A robot's turret may turn 180° either way from zero, and must be stopped for certain at about 181°. Under it, on the robot's right, a sliding block can be pushed 48 mm to either side before it is blocked. Its head is 36 mm wide, spans radii of 249 to 281 mm, and reaches from 50 to 72 mm below the turret's machined underside. Design what hangs from the turret and pushes that head. The blow is 46 kN from the drive and up to 95 kN in a crash, from either side. At zero it hangs opposite the block, on the robot's left. Room is free there between radii of 245 mm (a gearbox) and 283 mm (an inductive switch on the base, passed at 58° of left turn; it reads a steel cam 9 mm off, 5 to 35 mm below the underside), for 25° to each side, and down to 72 mm. 400 a year.

The width follows from the stop angle. At 1° past the half turn the dog's middle has moved 280 × tan 1° = 5 mm, and the blocked head's near flank is at 48 − 18 = 30. That leaves 25 mm to each side, so the dog is 50 wide.

It is milled from one block of C45 as a stretch of ring, with radii of 247 and 280 mm, 2 mm off the gearbox and 3 off the switch. It hangs 69 mm down and covers 19 mm of the head.

In a crash, 95 kN acts 29.5 mm below the foot. The section there is 33 × 50 mm, with a modulus of 13,750 mm³, so bending gives 204 MPa, which C45 stands.

A foot 170 long and 30 thick spreads the tipping load along the turret. Four M16 screws hold it, two on each side of the dog, because the blow comes from both ways.

The foot clears the switch but trips it: the switch reads its cam at 9 mm, and the foot's steel passes at 3. The two face each other for 21° to either side of 58°. Trimming the foot back won't do: a switch that is sure to read at 9 mm can reach 13, which would leave the foot 23 mm wide, and an M16 head is 24. So the control's programmer is asked to set it, before the robot first runs, to go by the axis's encoder, not by the switch, from 35° to 81° of left turn. The cam has left the switch by 34°, so none of its signals is lost, but in that stretch the switch can't check the encoder.

CAD program (build123d, mm):

```python
"""Stop dog."""

from collections import namedtuple
from math import asin, atan2, copysign, cos, degrees, dist, pi, radians, sin, tan
from build123d import *

LEAD_IN = 0.8
EDGE_BREAK = 0.4
PITCH = {3: 0.5, 4: 0.7, 5: 0.8, 6: 1, 8: 1.25, 10: 1.5, 12: 1.75, 16: 2, 18: 1, 20: 2.5, 22: 1, 24: 3, 60: 2, 90: 2}
CLEAR = {3: 3.4, 4: 4.5, 5: 5.5, 6: 6.6, 8: 9, 10: 11, 12: 13.5, 16: 17.5, 20: 22, 24: 25}
DOG_ANGLE = 90  # from straight ahead (X) to the robot's left (Y), with the turret at zero
DOG, DOG_FOOT = (247, 280, 50, 69), (170, 30)  # inner and outer radius, width, drop; length, height
RIGHT = (0, 0, 1)
LEFT = (0, 0, -1)
UP = (0, 1, 0)
FORE = (1, 0, 0)
OVER, UNDER = RIGHT, LEFT  # up and down in this part: Z is upright, and z = 0 is the turret's underside


def polar(r, angle, about=(0, 0)):
    return about[0] + r * cos(radians(angle)), about[1] + r * sin(radians(angle))


def level(points, z):
    return [(x, y, z) for x, y in points]


def facing(way, at=(0, 0, 0)):
    return Plane(at, x_dir=(RIGHT if way[1] else UP) if way[0] else FORE, z_dir=way)


def oblong(x0, y0, x1, y1, r):
    return [(x0, y0, r), (x1, y0, r), (x1, y1, r), (x0, y1, r)]


def heading(a, b):
    """Direction of the tangent from circle a to circle b; a negative radius is a hollow."""
    return atan2(b[1] - a[1], b[0] - a[0]) + asin((a[2] - b[2]) / dist(a[:2], b[:2]))


def outline(nodes, inset=0.0):
    """Lines and arcs, anticlockwise round corners and eyes."""
    circles = []
    for k, (x, y, r, *eye) in enumerate(nodes):
        if not eye:
            a, b = [(*n[:2], n[2] if n[3:] else 0) for n in (nodes[k - 1], nodes[(k + 1) % len(nodes)])]
            come = heading(a, (x, y, 0))
            turn = (heading((x, y, 0), b) - come + pi) % (2 * pi) - pi
            r = copysign(r, turn)
            x, y = polar(r / cos(turn / 2), degrees(come + turn / 2) + 90, (x, y))
        circles.append((x, y, r - inset))
    ways = [degrees(heading(a, b)) - 90 for a, b in zip(circles, circles[1:] + circles[:1])]
    edges = []
    for k, (a, b) in enumerate(zip(circles, circles[1:] + circles[:1])):
        turn = (ways[k] - ways[k - 1]) % copysign(360, a[2])
        edges.append(Edge.make_three_point_arc(*(polar(a[2], ways[k - 1] + turn * f, a) for f in (0, 0.5, 1))))
        edges.append(Edge.make_line(polar(a[2], ways[k], a), polar(b[2], ways[k], b)))
    return Wire(edges)


Seat = namedtuple("Seat", "at way d height core fit", defaults=(0, False))  # round, from its floor up; a fit has a lead-in
Flat = namedtuple("Flat", "at way length width height corner", defaults=(0,))  # a face, or with a corner radius a pocket
Holes = namedtuple("Holes", "points way d depth kind", defaults=("drill",))  # drill, tap, ream, ream out (to the floor) or sink, from the mouth down
Groove = namedtuple("Groove", "at way d width depth")  # a ring in a face, by its mean diameter
Bevel = namedtuple("Bevel", "at way rim hollow size", defaults=(False, EDGE_BREAK))  # breaks the edge of a boss or an opening; rim is a diameter or an outline


def drilled_depth(holes):
    return holes.depth + {"tap": 3 * PITCH.get(holes.d, 0), "ream": 2}.get(holes.kind, 0)


def drill_size(holes):
    return round(holes.d - {"tap": PITCH.get(holes.d, 0), "ream": 0.2, "ream out": 0.2}.get(holes.kind, 0), 1)


def spun(points):
    return Solid.revolve(Face(Wire.make_polygon([(r, 0, z) for r, z in points])), 360, Axis.Z)


def bevel_line(cut, depth):
    """Where a bevel's slope passes at that depth under its face."""
    inset = (depth - cut.size) * (1 if cut.hollow else -1)
    wire = outline(cut.rim, inset) if isinstance(cut.rim, list) else Wire.make_circle(cut.rim / 2 - inset)
    return wire.moved(Pos(0, 0, -depth))


def bevel_waste(cut):
    slope = Solid.make_loft([bevel_line(cut, depth) for depth in (cut.size + 2, -2)], ruled=True)
    return slope if cut.hollow else Solid.extrude(Face(bevel_line(cut, cut.size + 1)), (0, 0, cut.size + 2)) - slope


def machine(cuts):
    """Takes seats, grooves, bevels, faces and holes out of the part that is being built."""
    for cut in cuts:
        if isinstance(cut, Seat):
            r, h = cut.d / 2, cut.height
            mouth = [(r, h - LEAD_IN), (r + LEAD_IN, h)] if cut.fit else [(r, h)]
            tool, spots = spun([(0, 0), (r, 0), *mouth, (0, h)]), [cut.at]
        elif isinstance(cut, Groove):
            tool, spots = ring(cut.d - cut.width, cut.d + cut.width, -cut.depth, 1), [cut.at]
        elif isinstance(cut, Bevel):
            tool, spots = bevel_waste(cut), [cut.at]
        elif isinstance(cut, Flat):
            rim = outline(oblong(-cut.length / 2, -cut.width / 2, cut.length / 2, cut.width / 2, cut.corner or 1))
            tool, spots = Solid.extrude(Face(rim), (0, 0, cut.height)), [cut.at]
        else:
            r, core, deep = cut.d / 2, drill_size(cut) / 2, drilled_depth(cut)
            pilot = [(core, -deep), (core, -cut.depth)] if deep > cut.depth else []
            point = 0 if cut.kind == "sink" or cut.d > 25 else core / tan(radians(59))
            tool, spots = spun([(0, -deep - point), *pilot, (r, -cut.depth), (r, 2), (0, 2)]), cut.points
        add([tool.moved(facing(cut.way, spot).location) for spot in spots], mode=Mode.SUBTRACT)


def ring(bore, outside, z0, z1):
    return spun([(bore / 2, z0), (outside / 2, z0), (outside / 2, z1), (bore / 2, z1)])


DOG_BOLTS = [polar((DOG[0] + DOG[1]) / 2, DOG_ANGLE + angle) for angle in (-15, -9, 9, 15)]
DOG_HOLES = [Holes(level(DOG_BOLTS, 0), OVER, CLEAR[16], DOG_FOOT[1] + 1)]


def dog_plan(length):
    """A stretch of the ring between the reducer's case and the zone switch."""
    with BuildSketch(mode=Mode.PRIVATE) as plan:
        Circle(DOG[1])
        Circle(DOG[0], mode=Mode.SUBTRACT)
        Rectangle(2 * DOG[1], length, DOG_ANGLE, (Align.MIN, Align.CENTER), mode=Mode.INTERSECT)
    return plan.face()


with BuildPart() as piece:
    extrude(dog_plan(DOG_FOOT[0]), DOG_FOOT[1], UNDER)
    extrude(dog_plan(DOG[2]), DOG[3], UNDER)
    machine(DOG_HOLES)

result = piece.part
```
